Design the shaft that takes motor torque, 2 N m at peak and 3,030 rpm, into a robot joint's strain wave gear. The datum is the front face of the front bearing; z runs rearward, in mm.

- Output seal for a Ø28 shaft: lip at −38.5. Nothing may pass −41.
- Wave generator: bore 28, −36.5 to −26.5, pressed on from the front.
- Grease seal for a Ø30 shaft: lip at −4.
- Ball bearings, bore 30: 0 to 7 and 27 to 34.
- Rotor: bore 51, 9 to 26, fitted from the rear.
- Brake: a spring stack, then two washers 0.8 thick around a 1.5 star that starts at 42. The washers must turn with the shaft; their bores are 29 across two flats. Circlips for a Ø30 shaft hold the stack, at 37.9 and 44.3, each 1.5 thick.
- Code disc: bore 30, hub 46 to 49.5, M2 set screw at 47.4.

A tube of Ø20, which turns slowly with the joint's output, passes right through the middle.

The tube inside sets the bore, not the torque. Ø24 leaves 2 mm all round. The wall under the wave generator is then 2 mm, where 2 N m makes only about 1 MPa of shear.

The seal lips and ground seats decide the material: 42CrMo4, turned, hardened, then ground where seals and bearings run.

The diameters follow the order of fitting. The seal tracks, Ø27.9 and Ø29.9, are slightly smaller than the press seats behind them, Ø28.03 and Ø30.01. The wave generator and front bearing thus slide over the tracks without scoring them. The brake end is Ø29.98, so the rear bearing passes it freely. The rotor is bonded on Ø50.95 against a Ø53 collar, and Ø33 shoulders locate both bearings.

Two flats, 28.8 across, run from just before the brake washers to the rear end. They drive the washers and give the code disc's set screw a flat seat. The circlip grooves are Ø28.6.

The part in CadQuery (millimetres):

```python
"""Large motor shaft. z runs rearward, but its zero lies 23 behind the datum: the front bearing's front face is at z = -23."""

import math
import cadquery as cq

gear_front, gear_back, wave = -62, -28, 10  # size 25
stack, rotor_bore = 13, 25.5
shaft_r, shoulder_r, shaft_bore, wave_bore = 15, 16.5, 12, 14
bearing, seal, circlip = (30, 42, 7), (30, 40, 4), (28.6, 1.5, 3.5)
slip_height = 1.8  # nested wave springs of the brake

LEAD = 0.5  # lead-in chamfers
TIGHT, SNUG, BOND = 0.015, 0.005, 0.025  # on the radius: press fit, bearing journal, glue gap
SLIP, TRACK = 0.01, 0.05  # play a side: brake end; seal tracks are h11
STAR = 1.5
WASHER = 0.8
FLAT = 0.6

# heights through the module
web = gear_back + seal[2] + 1
rotor_z = web + bearing[2] + 2
stack_z = rotor_z + 2
rear_z = stack_z + stack + 3
rear_top = rear_z + bearing[2]
deck = rear_top + 1.5
star_z = deck + 6.5
disc_top = deck + 14


def chamfered(corners):
    """Points (r, z) of an outline whose corners may carry a chamfer as a third number."""
    points = []
    for before, corner, after in zip(corners[-1:] + corners[:-1], corners, corners[1:] + corners[:1]):
        if len(corner) == 2:
            points.append(corner)
            continue
        for other in (before, after):
            share = corner[2] / math.dist(corner[:2], other[:2])
            points.append(tuple(c + (o - c) * share for c, o in zip(corner[:2], other[:2])))
    return points


def start(seat, *edge):
    return (seat[0], seat[1], *edge)


def end(seat, *edge):
    return (seat[0], seat[2], *edge)


# Radius, start and end of the ground seats. Whatever is pressed on slides freely over the seal track or brake end before it.
wave_z = gear_front + 2.5
inner_track_seat = (wave_bore - TRACK, gear_front - 1, wave_z)
wave_seat = (wave_bore + TIGHT, wave_z, wave_z + wave)
track_seat = (shaft_r - TRACK, wave_z + wave, web)
front_seat = (shaft_r + SNUG, web, rotor_z - 2)
rotor_seat = (rotor_bore - BOND, rotor_z, rear_z - 1)
rear_seat = (shaft_r + SNUG, rear_z, rear_top)
brake_seat = (shaft_r - SLIP, rear_top, disc_top)

motor_shaft_profile = [
    (shaft_bore, gear_front - 1, 0.2), start(inner_track_seat, LEAD), end(inner_track_seat), start(wave_seat), end(wave_seat),
    start(track_seat, 0.2), end(track_seat), start(front_seat), end(front_seat),
    (shoulder_r, rotor_z - 2), (shoulder_r, rotor_z - 1), (rotor_bore + 1, rotor_z - 1), (rotor_bore + 1, rotor_z),
    start(rotor_seat), end(rotor_seat, 0.3), (shoulder_r, rear_z - 1), (shoulder_r, rear_z),
    start(rear_seat), end(rear_seat), start(brake_seat), end(brake_seat, 0.3), (shaft_bore, disc_top, 0.3),
]

washer_low, washer_high = star_z - WASHER, star_z + STAR
groove, thick, _ = circlip
# Lower edge of each groove; the wave spring holds the clips against the outer flanks.
circlip_grooves = (washer_low - slip_height - thick, washer_high + WASHER - 0.1)
flats_start = washer_low - 0.5

shaft = (
    cq.Workplane("XZ")
    .polyline(chamfered(motor_shaft_profile))
    .close()
    .revolve(360, (0, 0, 0), (0, 1, 0))
)
for z in circlip_grooves:  # DIN 471
    shaft = shaft.cut(
        cq.Workplane("XY", origin=(0, 0, z))
        .circle(shaft_r + 1)
        .circle(groove / 2)
        .extrude(thick + 0.1)
    )
shaft = shaft.cut(
    cq.Workplane("XY", origin=(0, 0, flats_start))
    .pushPoints([(shaft_r, 0), (-shaft_r, 0)])
    .rect(2 * FLAT, shaft_r)
    .extrude(disc_top - flats_start)
)

result = shaft
```
